- Leads an elastic cord from level to straight down, where it helps to hold up a simulator's cockpit.
- Datum: the axle's centre, and the plane midway between two ribs.
- Axle: fixed, 25 mm, bare aluminium. The ribs' faces are 41 mm from the mid-plane. A second cord's sheave fills the other half.
- Cord: 14 mm thick, 17 mm from the mid-plane. Its centre arrives 55 mm above the axle and leaves 55 mm beyond it.
- The rim looks out through a wall opening that ends 37 mm from the mid-plane. The wall's inner face is 23 mm beyond the axle's centre.
- Cord pull about 350 N; it moves back and forth by some tens of millimetres.
- Nobody greases it.
- 36 a year.

A right-angle turn loads the axle with 350 × √2 = 495 N. Over a 25.2 mm bore and 40.6 mm of length that is 0.5 MPa, so acetal can run dry on the axle without a separate bearing. It is turned from rod and needs no finish.

The groove is 15 mm wide for the 14 mm cord, with a round bottom at 47.5 mm radius, so the cord's centre runs within 0.5 mm of the 55 mm asked. The rim, 116 mm across, stands past the cord's centre to keep it in.

The hub is longer than the rim. It fills the half-space from 0.2 to 40.8 mm, which holds the groove at 17 mm without washers. The rim spans only 3 to 31 mm, so it clears the wall opening by 6 mm and its neighbour's rim by another 6 mm. The hub runs on past the opening's edge, behind the wall; at 45 mm across, it clears the wall's inner face by 0.5 mm and must not be made thicker.

The model, in CadQuery:

```python
"""Sheave."""

import cadquery as cq

PLATE = 12
RIB_X = 47
TIE_D = 25
SHEAVE_R = 55
SHEAVE_X = 17
CORD_D = 14


def half_section(steps):
    """The sketch that is revolved about z, from (diameter, z) corners."""
    return cq.Workplane("XZ").polyline([(d / 2, z) for d, z in steps]).close()


def cord_groove(pitch_radius, z):
    return (
        cq.Workplane("XZ")
        .moveTo(pitch_radius + 10, z)
        .slot2D(20 + CORD_D + 1, CORD_D + 1)
        .revolve(360, (0, 0, 0), (0, 1, 0))
    )


rim, end, bore = 2 * SHEAVE_R + 6, RIB_X - PLATE / 2 - 0.2, TIE_D + 0.2
sheave = (
    half_section([(bore, 0.2), (45, 0.2), (45, 3), (rim, 3), (rim, 31), (45, 31), (45, end), (bore, end)])
    .revolve(360, (0, 0, 0), (0, 1, 0))
    .cut(cord_groove(SHEAVE_R, SHEAVE_X))
)

result = sheave
```
